This is the front body of a 60 mm servo motor: it bolts to the machine and carries stator, front bearing and seal. 3,000 a year. z runs rearward from the flange face; angles start at +x.

- Machine: 60 mm square flange, pilot 50 h7 × 3, four M5 cap screws on a 70 circle, driven from the rear.
- Seal 35 × 4, z −3 to 1. Bearing 42 × 9, z 2.5 to 11.5, 317 N radial; a 54 mm retainer behind it takes three M3 screws at R23.7, at 90°, 210° and 330°.
- Stator 56.045 across, z 19.4 to 50, 3.82 N·m, with a tab 3 wide and 1 high at 150°.
- Rear housing at z 56: spigot 55.96 × 2, four M3 screws at (26.5, 16.5) and every 90°.
- Cable outlet on +x: gasket plane x 29.2, cover 25 × 28 centred at z 43, M2.5 screws at y ±11.3, M2 earth screw at y 9.5, z 51. Pre-soldered leads leave here.
- Runs near 100 °C, within 60 mm square.

A 56 mm stator in a 60 mm square leaves walls under 2 mm, and 3,000 a year pays for a die, so the body is die-cast in A380. Sides draw in at 0.5°, which leaves 1.5 mm at the joint; under the milled gasket seat it is 1.2 mm.

The corners are recessed to clear the M5 heads. Seal, bearing and stator seats are turned. Three cored pockets thin the metal round the bearing boss, and between them lie cored holes for thread-rolling retainer screws.

Such walls bear only a light shrink fit, and aluminium loosens on steel near 100 °C. A cast groove at 150° therefore holds the stator's tab: 3.82 N·m / 28.5 mm = 134 N. It narrows toward the front, so the stator finds its angle as it goes in.

The outlet window runs out through the joint face, so soldered leads are laid in rather than threaded. The cover's screws sit off centre, where the round bore leaves about 3.6 mm for thread.

CAD program (build123d, mm):

```python
"""Housing."""

import math
from build123d import *

FRAME = 60
FLAT = 39  # width of each side between the corner recesses
RECESS_R = 5.5
EDGE_R = 1
DRAFT = 0.5
FLANGE_T = 6.5
FLANGE_CORNER_D = 81
FLANGE_CORNER_R = 2
MOUNT_PCD, MOUNT_D, MOUNT_ANGLE = 70, 5.5, 45  # 60 mm servo flange
PILOT_D, PILOT_H = 50, 3  # 60 mm servo flange
SEAM_Z = 56
TIE_AT = (26.5, 16.5)  # one tie screw; the others are turned by 90
LEAD_IN = 0.4
SEAL_D, SEAL_W, SEAL_STOP_D = 35, 4, 32
SEAL_Z = SEAL_W - PILOT_H  # its shoulder
FRONT_BEARING_D, FRONT_BEARING_W, FRONT_BEARING_Z = 42, 9, 2.5  # 6905
FRONT_RELIEF_D, FRONT_RELIEF_Z = 38.5, 2
RETAINER_Z = FRONT_BEARING_Z + FRONT_BEARING_W
RETAINER_SCREWS, RETAINER_ANGLE = 3, 90
RETAINER_SCREW_ANGLES = [RETAINER_ANGLE + 360 / RETAINER_SCREWS * k for k in range(RETAINER_SCREWS)]
RETAINER_SCREW_R = 23.7
FRONT_ROOM_D = 54.6
CORED_D, CORED_DEPTH = 2.8, 7.5  # for M3 thread-rolling screws
CORING_W, CORING_R, CORING_Z, CORING_ARC = 3, 25.2, 3, 82
CORE_DRAFT, BORE_DRAFT = 2, 1.2
STATOR_D = 56
SHEET_PITCH = 0.36
SHEETS = 85
STACK = SHEET_PITCH * SHEETS  # pressed to +-0.2, with a sheet more or fewer
STACK_END_Z = 50
STACK_Z = STACK_END_Z - STACK
TAB_ANGLE, TAB_W, TAB_H, TAB_PLAY = 150, 3, 1, 0.2  # the stator's tab, and its play on each side in the groove
CAST_R = 0.5
MILL_R = 2.5
TIE_TAP_DEPTH, TIE_DRILL_DEPTH = 7.5, 9.5
PAD_X = 29.2  # milled seat of the gasket
COVER_Z = 43
COVER_L = 25
COVER_W = 28
COVER_SCREW_Y = 11.3
WINDOW_Y, WINDOW_Z, WINDOW_W = -3, 47, 17  # open from there to the joint face, so that the leads are laid in
EARTH_Y = 9.5
EARTH_Z = 51
BELOW = (Align.CENTER, Align.CENTER, Align.MAX)
ABOVE = (Align.CENTER, Align.CENTER, Align.MIN)


def quartered(x, y):
    """A point and its three copies round the axis."""
    return [(x, y), (-y, x), (-x, -y), (y, -x)]


def drafted(z):
    """How far a casting's side has drawn in, z from its parting."""
    return z * math.tan(math.radians(DRAFT))


def half_section(points):
    """A section (radius, z) to revolve about z."""
    with BuildSketch(Plane.XZ, mode=Mode.PRIVATE) as section:
        Polygon(*points, align=None)
    return section.sketch


def frame_outline(z):
    """The square with its four corner recesses, which clear the mounting screws."""
    with BuildSketch(Plane.XY.offset(z), mode=Mode.PRIVATE) as outline:
        Rectangle(FRAME, FRAME)
        with GridLocations(FRAME, FRAME, 2, 2):
            RectangleRounded(FRAME - FLAT, FRAME - FLAT, RECESS_R, mode=Mode.SUBTRACT)
        fillet([v for v in outline.vertices() if max(abs(v.X), abs(v.Y)) > FRAME / 2 - 0.01], EDGE_R)
    return outline.sketch


def flange_outline(z):
    with BuildSketch(Plane.XY.offset(z), mode=Mode.PRIVATE) as outline:
        Rectangle(FRAME, FRAME)
        Circle(FLANGE_CORNER_D / 2, mode=Mode.INTERSECT)
        fillet(outline.vertices(), FLANGE_CORNER_R)
    return outline.sketch


def recess_blends():
    """The fillet at the foot of each corner recess; it runs out toward the sides."""
    lean, end = drafted(FLANGE_T + CAST_R), FRAME / 2 - EDGE_R
    wall = FLAT / 2 - lean
    with BuildPart(mode=Mode.PRIVATE) as blends:
        with BuildLine(Plane.XY.offset(FLANGE_T)) as foot:
            FilletPolyline((end, wall), (wall, wall), (wall, end), radius=RECESS_R + lean)
        with BuildSketch(Plane.YZ.offset(end)):
            with Locations((wall, FLANGE_T)):
                Rectangle(2 * CAST_R, 2 * CAST_R)
            with Locations((wall + CAST_R, FLANGE_T + CAST_R)):
                Circle(CAST_R, mode=Mode.SUBTRACT)
        blend = sweep(path=foot.wire(), mode=Mode.PRIVATE)
        with PolarLocations(0, 4):
            add(blend)
        with BuildSketch(Plane.XY.offset(FLANGE_T - CAST_R)):
            Rectangle(2 * end, 2 * end)
        extrude(amount=3 * CAST_R, taper=30, mode=Mode.INTERSECT)
    return blends.part


def housing_skin(stock=0.0):
    with BuildPart(mode=Mode.PRIVATE) as skin:
        extrude(frame_outline(0), SEAM_Z + stock, taper=DRAFT)
        extrude(flange_outline(0), FLANGE_T, taper=DRAFT)
        add(recess_blends())
    return skin.part


def housing_coring(stock=0.0):
    """As cast: three pockets round the bearing boss, the holes between them, and the groove that narrows down on the stator's tab."""
    lean = stock * math.tan(math.radians(CORE_DRAFT))
    with BuildPart(mode=Mode.PRIVATE) as coring:
        with BuildSketch(Plane.XY.offset(RETAINER_Z + stock)):
            for angle in RETAINER_SCREW_ANGLES:
                with BuildLine(mode=Mode.PRIVATE) as arc:
                    CenterArc((0, 0), CORING_R, angle + 180 / RETAINER_SCREWS - CORING_ARC / 2, CORING_ARC)
                SlotArc(arc.wire(), CORING_W + 2 * lean)
        extrude(amount=CORING_Z - RETAINER_Z - stock, taper=CORE_DRAFT)
        fillet(coring.edges().group_by(Axis.Z)[0], CAST_R)
        with BuildSketch(Plane.XY.offset(RETAINER_Z + stock)):
            with PolarLocations(RETAINER_SCREW_R, RETAINER_SCREWS, RETAINER_ANGLE):
                Circle((CORED_D + lean) / 2)
        extrude(amount=-CORED_DEPTH - stock, taper=CORE_DRAFT / 2)
        with BuildSketch(Plane.XY.offset(STACK_Z - TAB_H)):
            with PolarLocations(STATOR_D / 2 + TAB_H + LEAD_IN, 1, TAB_ANGLE):
                RectangleRounded(4 * TAB_H, TAB_W + 2 * TAB_PLAY, CAST_R, align=(Align.MAX, Align.CENTER))
        extrude(amount=SEAM_Z + stock - STACK_Z + TAB_H, taper=-BORE_DRAFT)
    return coring.part


RETAINER_SEAT_Z = RETAINER_Z - 0.15  # the retainer bears on the bearing first
HOUSING_FRONT_BORE = [(SEAL_D / 2 + LEAD_IN, -PILOT_H), (SEAL_D / 2, -PILOT_H + 2 * LEAD_IN), (SEAL_D / 2, SEAL_Z), (SEAL_STOP_D / 2, SEAL_Z), (SEAL_STOP_D / 2, FRONT_RELIEF_Z)]
HOUSING_REAR_BORE = [
    (STATOR_D / 2 + LEAD_IN, SEAM_Z), (STATOR_D / 2, SEAM_Z - LEAD_IN), (STATOR_D / 2, STACK_Z), (FRONT_ROOM_D / 2, STACK_Z), (FRONT_ROOM_D / 2, RETAINER_SEAT_Z),
    (FRONT_BEARING_D / 2 + LEAD_IN, RETAINER_SEAT_Z), (FRONT_BEARING_D / 2, RETAINER_SEAT_Z - LEAD_IN), (FRONT_BEARING_D / 2, FRONT_BEARING_Z),
    (FRONT_RELIEF_D / 2, FRONT_BEARING_Z), (FRONT_RELIEF_D / 2, FRONT_RELIEF_Z), (SEAL_STOP_D / 2, FRONT_RELIEF_Z)]
PAD_W, PAD_FROM_Z = COVER_W + 1, COVER_Z - COVER_L / 2 - 0.5

with BuildPart() as housing:
    add(housing_skin())
    Cylinder(PILOT_D / 2, PILOT_H, align=BELOW)
    chamfer(housing.faces().sort_by(Axis.Z)[0].edges(), LEAD_IN)
    revolve(half_section([(0, -PILOT_H), *HOUSING_FRONT_BORE, *HOUSING_REAR_BORE[-2::-1], (0, SEAM_Z)]), Axis.Z, mode=Mode.SUBTRACT)
    add(housing_coring(), mode=Mode.SUBTRACT)
    with PolarLocations(MOUNT_PCD / 2, 4, MOUNT_ANGLE):
        Cylinder(MOUNT_D / 2, FLANGE_T, align=ABOVE, mode=Mode.SUBTRACT)
    with Locations(*[(x, y, SEAM_Z) for x, y in quartered(*TIE_AT)]):
        Cylinder(3 / 2, TIE_TAP_DEPTH, align=BELOW, mode=Mode.SUBTRACT)  # M3
        Cylinder(2.5 / 2, TIE_DRILL_DEPTH, align=BELOW, mode=Mode.SUBTRACT)
    with BuildSketch(Plane.YZ.offset(PAD_X)):  # seat of the outlet gasket
        with Locations((0, PAD_FROM_Z)):
            RectangleRounded(PAD_W, 2 * COVER_L, MILL_R, align=(Align.CENTER, Align.MIN))
    extrude(amount=FRAME / 2 - PAD_X, mode=Mode.SUBTRACT)
    with BuildSketch(Plane.YZ.offset(PAD_X)):
        with Locations((WINDOW_Y, WINDOW_Z)):
            RectangleRounded(WINDOW_W, COVER_L, MILL_R, align=(Align.CENTER, Align.MIN))
        with Locations((-COVER_SCREW_Y, COVER_Z), (COVER_SCREW_Y, COVER_Z)):
            Circle(2.5 / 2)  # M2.5
        with Locations((EARTH_Y, EARTH_Z)):
            Circle(2 / 2)  # M2
    extrude(amount=-PAD_X / 2, mode=Mode.SUBTRACT)

result = housing.part
```
